Please design the adapter that centres a servo motor on a strain wave gear. Each robot has two, so 1,200 a year.

Take the gear carrier's face as zero, plus toward the gear. The carrier has a 43 H6 bore, 9 deep, with a 1.4 chamfer for an O-ring 43 × 1, and four M4 threads at (±9, ±34). The motor is 60 square, and a seal of its own closes its shaft against grease. Its face must lie at −8 for the shaft to fit the gear. It has a pilot 50 across and 3 high, and M5 screws on a 70 circle at 45°. An O-ring 47 × 1.5 has to seal the pilot. On the shaft turns a coupling 29 across, from +4 upward.

In one place a wall stands at x 32, past which motor and adapter lift out together; in y there is room to ±42. Torque is 0.9 N m. Grease must not get to the motor, and the wave generator depends on the two centrings being true to each other.

Concentricity decides the process. The motor's seat, the spigot and both faces are turned in one chucking from 6061-T6, with H6 and h6 fits. Flats and holes are milled afterwards.

The disc is 80 across and 8 thick. Two flats bring it to 60 wide in x, the same as the motor, so both pass the wall at 32. In y it keeps its full 80, and the M4 screws at 34 lie just beside the motor, where a long key gets to them.

The spigot is 42.98 across and 6 long. Its bore of 30 gives the coupling 0.5 all round. The pilot's seat is 4.2 deep for a 3 mm pilot; the 1.2 left over squeezes the 1.5 mm cord by a fifth. The other O-ring sits in the corner of spigot and face.

The M5 threads go right through, 8 long, which is ample for 0.9 N m.

CAD program (build123d, mm):

```python
"""Motor flange."""

import math
from build123d import *

CLEAR = {3: 3.4, 4: 4.5, 5: 5.5, 8: 9}
LEAD_IN = 0.5
CLOSE_SLIP = 0.02
GEAR_WAY_D = 43  # the wave generator comes out through it, on its motor
PILOT_SEAL = (47, 1.5)
BIG = dict(side=60, flange=8.5, body=58, cap=22, pilot=50, pilot_h=3, pcd=70, screw=5, shaft=14, shaft_l=30, journal=17, rotor=30,
           key=(5, 20, 3))
MOTOR_FLANGE_D = 80
MOTOR_FLANGE_T = 8
MOTOR_FLANGE_BORE = 30
MOTOR_FLANGE_SPIGOT = 6
MOTOR_FLANGE_SCREW_AT = (9, 34)  # beside the motor, where a long key reaches them
DOWN = (Align.CENTER, Align.CENTER, Align.MAX)


def polar(radius, angle):
    return radius * math.cos(math.radians(angle)), radius * math.sin(math.radians(angle))


def bolt_circle(pcd, count, start=0, x=0):
    return [(x + u, v) for u, v in (polar(pcd / 2, start + 360 * k / count) for k in range(count))]


def sunk(diameter, depth):
    Cylinder(diameter / 2, depth, align=DOWN, mode=Mode.SUBTRACT)


def section(points):
    """The half section (radius, height) of a round piece."""
    with BuildSketch(Plane.XZ) as half:
        Polygon(*points, align=None)
    return half.sketch


def broken(points):
    """The corners (radius, height, chamfer) as a plain outline."""
    outline = []
    for k, (r, z, *edge) in enumerate(points):
        for other in (points[k - 1], points[(k + 1) % len(points)]) if edge else (None,):
            share = edge[0] / math.dist((r, z), other[:2]) if edge else 0
            outline.append((r + (other[0] - r) * share, z + (other[1] - z) * share) if edge else (r, z))
    return outline


MOTOR_FLANGE_SCREWS = [(u * MOTOR_FLANGE_SCREW_AT[0], v * MOTOR_FLANGE_SCREW_AT[1]) for u in (-1, 1) for v in (-1, 1)]
PILOT_SEAL_T = 0.8 * PILOT_SEAL[1]  # the O-ring lies squeezed between the motor's pilot and the floor of its seat
PILOT_FLOOR, MOTOR_SPIGOT_D = BIG["pilot_h"] + PILOT_SEAL_T - MOTOR_FLANGE_T, GEAR_WAY_D - CLOSE_SLIP
MOTOR_FLANGE = [(BIG["pilot"] / 2, -MOTOR_FLANGE_T, 0.3), (MOTOR_FLANGE_D / 2, -MOTOR_FLANGE_T, LEAD_IN), (MOTOR_FLANGE_D / 2, 0),
                (MOTOR_SPIGOT_D / 2, 0), (MOTOR_SPIGOT_D / 2, MOTOR_FLANGE_SPIGOT, LEAD_IN), (MOTOR_FLANGE_BORE / 2, MOTOR_FLANGE_SPIGOT),
                (MOTOR_FLANGE_BORE / 2, PILOT_FLOOR), (BIG["pilot"] / 2, PILOT_FLOOR)]

with BuildPart() as flange:
    revolve(section(broken(MOTOR_FLANGE)), Axis.Z)
    Box(BIG["side"], 2 * MOTOR_FLANGE_D, 4 * MOTOR_FLANGE_T, mode=Mode.INTERSECT)
    with Locations(*MOTOR_FLANGE_SCREWS):
        sunk(CLEAR[4], MOTOR_FLANGE_T)
    with Locations(*bolt_circle(BIG["pcd"], 4, 45)):
        sunk(BIG["screw"], MOTOR_FLANGE_T)

result = flange.part
```
